Four of these hold up a flat-packed foosball table, 80,000 a year, each standing in an inside corner of the cabinet against two walls at right angles. With the lower end as datum, 42 mm above the floor, the playfield's underside is at 623 mm, and M6 bolts come through both walls at 517 and 595 mm, 39 mm from the corner, reaching 10.4 mm past each wall's inner face into tee nuts with a 7.7 mm barrel, 7.7 mm long, and a 19 mm flange 1.3 mm thick. The worst leg carries 450 N downwards and about 110 N sideways at the floor, in a dry room; a plug with the levelling foot closes the lower end.

Bolts 39 mm from the corner call for a leg 78 mm square if they are to meet the middle of its faces. Solid MDF of that size would weigh about 2.8 kg, so the leg is a box with 9 mm walls, at 1.2 kg. It is V-grooved and folded from one black-faced board and sawn to 623 mm.

The wall suits the nut: the 7.7 mm barrel stays inside the 9 mm, and the bolt passes through the nut's full length. The flanges bear on the inside, so tightening pulls them against the wall. The open top lets the nuts be pressed in.

Sideways, 110 N acts 559 mm below the lower bolts. On a section modulus of 51,400 mm³ that is about 1.2 MPa. The four 8 mm holes, two in each of two neighbouring faces, are drilled in a jig.

The part in CadQuery (millimetres):

```python
"""Leg. A box with closed corners, V-grooved and folded from one faced board."""

import cadquery as cq

PANEL_Z = 533  # lower edge above the floor
FIELD_UP = 138
FIELD_T = 6
LEG_BOLTS_UP = (26, 104)
LEG, LEG_Z = 78, 42
LEG_H = PANEL_Z + FIELD_UP - FIELD_T - LEG_Z
LEG_WALL = 9
LEG_NUT_HOLE = 8
LEG_HOLES = [(0, PANEL_Z - LEG_Z + z) for z in LEG_BOLTS_UP]

# it is sawn from a length that comes folded
leg = (
    cq.Workplane("XY")
    .rect(LEG, LEG)
    .rect(LEG - 2 * LEG_WALL, LEG - 2 * LEG_WALL)
    .extrude(LEG_H)
)

# nut holes through the -X and -Y walls only
holes_x = (
    cq.Workplane("YZ", origin=(-LEG / 2, 0, 0))
    .pushPoints(LEG_HOLES)
    .circle(LEG_NUT_HOLE / 2)
    .extrude(LEG_WALL + 4)
)
holes_y = (
    cq.Workplane("XZ", origin=(0, -LEG / 2, 0))
    .pushPoints(LEG_HOLES)
    .circle(LEG_NUT_HOLE / 2)
    .extrude(-(LEG_WALL + 4))
)

result = leg.cut(holes_x).cut(holes_y)
```
